Upright of a medical cart; it carries a generator, a monitor and a sliding camera mast.

Datum: centre of the foot, which is 194 mm above the floor. x is the width, front is -y, z is up to 1,366 mm.

- Base plate and top cap: four M8 screws each, at x ±45, y ±25.
- Inside slides the mast's shoe, 73.2 x 57.2 mm, which must not turn. Its lower end travels between z 841 and 1,191.
- Beside the shoe run leads of 9 and 5 mm on the left, 6 and 3 mm on the right. They need Ø25 openings: front z 81, left z 926, right z 1,266.
- M6 screws, front: x ±25 at z 771 and 851; x ±26 at z 1,086.5. Back: x ±25 at z 822 and 848.
- An M8 cross bolt at z 406 carries the mast's gas spring.
- Room up to z 446: 152 x 112 mm.
- Load at the foot: 150 N pushed 1.5 m above the floor, plus 110 N·m of overhang.
- 50 a year.

A shoe track, lead channels and screw ports that run the full height are a section, not a set of machined features. An extrusion gives them all at once. At 50 a year that is about 70 m, enough to carry a porthole die, which the section's five hollows need. 6063-T6 extrudes well; the lengths are sawn, drilled and tapped.

The section is 114 x 74 mm. Its middle is 74 x 58 mm, so the shoe has 0.4 mm on each side and can't turn by more than about 0.6°. Ordinary extrusion tolerance on these widths can use up that play, so the shoe is milled to 0.8 mm under the section as delivered. Bays of 15 x 34 mm on either side give the leads room out of its way. In the corners between them stand the four ports, tapped M8 for 22 mm at both ends.

The bays are open toward the shoe, and by themselves would let a slack lead get under it as the mast comes down. So cable ties hold the leads to the side walls, through pairs of Ø5 holes at y ±10. The lowest pair is at z 830, just below the shoe's lowest place, and the highest 20 mm below the side opening, at z 906 on the left and 1,246 on the right. On the right these two are 416 mm apart, and half a millimetre of slack would let the 6 mm lead bow out the 9 mm to the shoe. Three more pairs there, at z 934, 1,038 and 1,142, leave spans of 104 mm, which bear about 2 mm of slack each. The ties are laid in as loose loops before the mast goes in; the leads are drawn taut through them, and the ties pulled tight from outside. Side by side, the thickest and its tie take about 11 of the bay's 15 mm, so the shoe passes them.

Front and back walls are 8 mm thick, so M6 screws hold in the wall itself; the sides carry no screws and are 5 mm. Each side also has a shallow groove.

At the foot the load is 150 x 1.306 + 110 = 306 N·m. Even at the front lead hole, with about 54,000 mm³, that is under 6 MPa.

The model, in build123d:

```python
"""Column. Here z is measured from the floor, so the foot, the brief's z = 0, is at z = 194."""

from functools import cache
from math import radians, sin, tan
from build123d import *

CLEAR = {3: 3.4, 4: 4.5, 5: 5.5, 6: 6.6, 8: 9.0}
CASTOR_H = 167
BASE_T = 15
FLOOR_T = 12
FLOOR_Z = CASTOR_H + BASE_T
FLOOR_TOP = FLOOR_Z + FLOOR_T
MONITOR_STEM = 142
EYE_H = 46
BUSH_FLANGE = (29, 1.5)
COLUMN = (114, 74)
COLUMN_R = 10
COLUMN_WALL = (5, 8)
COLUMN_TOP = 1560
COLUMN_PORTS = [(x, y) for x in (-45, 45) for y in (-25, 25)]
COLUMN_LEADS, LEAD_HOLE = (275, 1120, 1460), 25  # heights of the cable holes
COLUMN_TIES, TIE_HOLE, TIE_Y = ((1024, 1100), (1024, 1128, 1232, 1336, 1440)), 5, 10  # heights of the cable ties, left and right; each has a hole at either side of the leads
PUSH_Z = 1029
COLUMN_GROOVE = (5, 1.5)
MAST_SPRING_Z = 600
SHELF_BOLTS = [(x, z) for x in (-25, 25) for z in (965, 1045)]
THERAPY_SCREEN_Z = 1422
THERAPY_VESA_UP = 25


def outline(points):
    """A face through (x, y) corners; a third number rounds a corner, or chamfers it if negative."""
    corners, edges = [], []
    for before, at, after in zip(points[-1:] + points[:-1], points, points[1:] + points[:1]):
        p, size = Vector(*at[:2]), at[2] if len(at) > 2 else 0
        a, b = (Vector(*before[:2]) - p).normalized(), (Vector(*after[:2]) - p).normalized()
        half_angle = radians(a.get_angle(b)) / 2
        back = size / tan(half_angle) if size > 0 else -size
        crown = p + (a + b).normalized() * (size / sin(half_angle) - size) if size > 0 else None
        corners.append((p + a * back, crown, p + b * back))
    for (start, crown, end), (following, _, _) in zip(corners, corners[1:] + corners[:1]):
        if (end - start).length > 1e-6:
            edges.append(Edge.make_line(start, end) if crown is None else Edge.make_three_point_arc(start, crown, end))
        if (following - end).length > 1e-6:
            edges.append(Edge.make_line(end, following))
    face = Face(Wire(edges))
    return face if face.normal_at().Z > 0 else -face


def rounded(x0, y0, x1, y1, r=0):
    return [(x0, y0, r), (x1, y0, r), (x1, y1, r), (x0, y1, r)]


def centred(size, r, at=(0, 0)):
    return rounded(at[0] - size[0] / 2, at[1] - size[1] / 2, at[0] + size[0] / 2, at[1] + size[1] / 2, r)


def half(points):
    """The half section (radius, z) of a turned piece."""
    return Plane.XZ * outline(points)


def slab(points, z0, z1, plane=Plane.XY, mode=Mode.ADD):
    """Extrudes an outline or face that lies on the plane from z0 to z1 along its normal."""
    face = outline(points) if isinstance(points, list) else points
    extrude(plane.offset(z0) * face, z1 - z0, dir=plane.z_dir, mode=mode)


def bore(points):
    """Cuts a round hole of that half section at each active location, against its z."""
    add(Solid.revolve(half([(0, points[0][1]), *points]), 360, Axis.Z), mode=Mode.SUBTRACT)


def drill_point(d, depth):
    return [(d / 2, -depth), (0, -depth - d / 2 / tan(radians(59)))]


def drilled(d, depth, blind=False):
    bore([(d / 2, 0), *(drill_point(d, depth) if blind else [(d / 2, -depth), (0, -depth)])])


def facing(at, normal):
    """A place whose z points along the normal."""
    return Location(Plane(at, z_dir=normal))


def on_z(points, z, normal=1):
    return [facing((x, y, z), (0, 0, normal)) for x, y in points]


def on_y(points, y, normal=1):
    return [facing((x, y, z), (0, normal, 0)) for x, z in points]


def on_x(points, x, normal=1):
    return [facing((x, y, z), (normal, 0, 0)) for y, z in points]


def square_of(side, x=0, y=0, other=None):
    return [(x + i * side / 2, y + k * (other or side) / 2) for i in (-1, 1) for k in (-1, 1)]


def both_sides(points):
    return points + [(-x, *rest) for x, *rest in points[::-1]]


EYE_FROM = BUSH_FLANGE[1]
PUSH_BOLTS = square_of(50, 0, PUSH_Z, 26)
SCREEN_AXIS_Z = THERAPY_SCREEN_Z + THERAPY_VESA_UP
BRACKET_TOP = SCREEN_AXIS_Z - MONITOR_STEM - EYE_FROM
BRACKET_BOLTS = [(x, BRACKET_TOP - EYE_H / 2) for x in (-26, 26)]


@cache
def column_section():
    """An extrusion with four screw ports and a groove down each side. The mast's shoe runs between the ports, and the leads in the bays beside it."""
    (x, y), port = (size / 2 - wall for size, wall in zip(COLUMN, COLUMN_WALL)), COLUMN_PORTS[3]
    side = [(port[0] - 8, -y, 2), (port[0] - 8, 8 - port[1], 5), (x, 8 - port[1], 2), (x, port[1] - 8, 2), (port[0] - 8, port[1] - 8, 5), (port[0] - 8, y, 2)]
    with BuildSketch() as section:
        add(outline(centred(COLUMN, COLUMN_R)))
        add(outline(both_sides(side)), mode=Mode.SUBTRACT)
        with Locations(*COLUMN_PORTS):
            Circle(3.4, mode=Mode.SUBTRACT)
        with Locations(*[(side * COLUMN[0] / 2, 0) for side in (-1, 1)]):
            RectangleRounded(2 * COLUMN_GROOVE[1], COLUMN_GROOVE[0], 1, mode=Mode.SUBTRACT)
    return section.sketch.face()


@cache
def make_column():
    with BuildPart() as column:
        slab(column_section(), FLOOR_TOP, COLUMN_TOP)
        with Locations(*on_z(COLUMN_PORTS, COLUMN_TOP), *on_z(COLUMN_PORTS, FLOOR_TOP, -1)):
            drilled(8, 22)
        for points, d in ((SHELF_BOLTS + BRACKET_BOLTS, 6), ([(0, MAST_SPRING_Z)], 8), ([(0, COLUMN_LEADS[0])], LEAD_HOLE)):
            with Locations(*on_y(points, -COLUMN[1] / 2, -1)):
                drilled(d, COLUMN_WALL[1])
        for points, d in ((PUSH_BOLTS, 6), ([(0, MAST_SPRING_Z)], CLEAR[8])):
            with Locations(*on_y(points, COLUMN[1] / 2)):
                drilled(d, COLUMN_WALL[1])
        with Locations(*on_x([(0, COLUMN_LEADS[1])], -COLUMN[0] / 2, -1), *on_x([(0, COLUMN_LEADS[2])], COLUMN[0] / 2)):
            drilled(LEAD_HOLE, COLUMN_WALL[0])
        for side, heights in zip((-1, 1), COLUMN_TIES):
            with Locations(*on_x([(y, z) for z in heights for y in (-TIE_Y, TIE_Y)], side * COLUMN[0] / 2, side)):
                drilled(TIE_HOLE, COLUMN_WALL[0])
    return column.part


result = make_column()
```
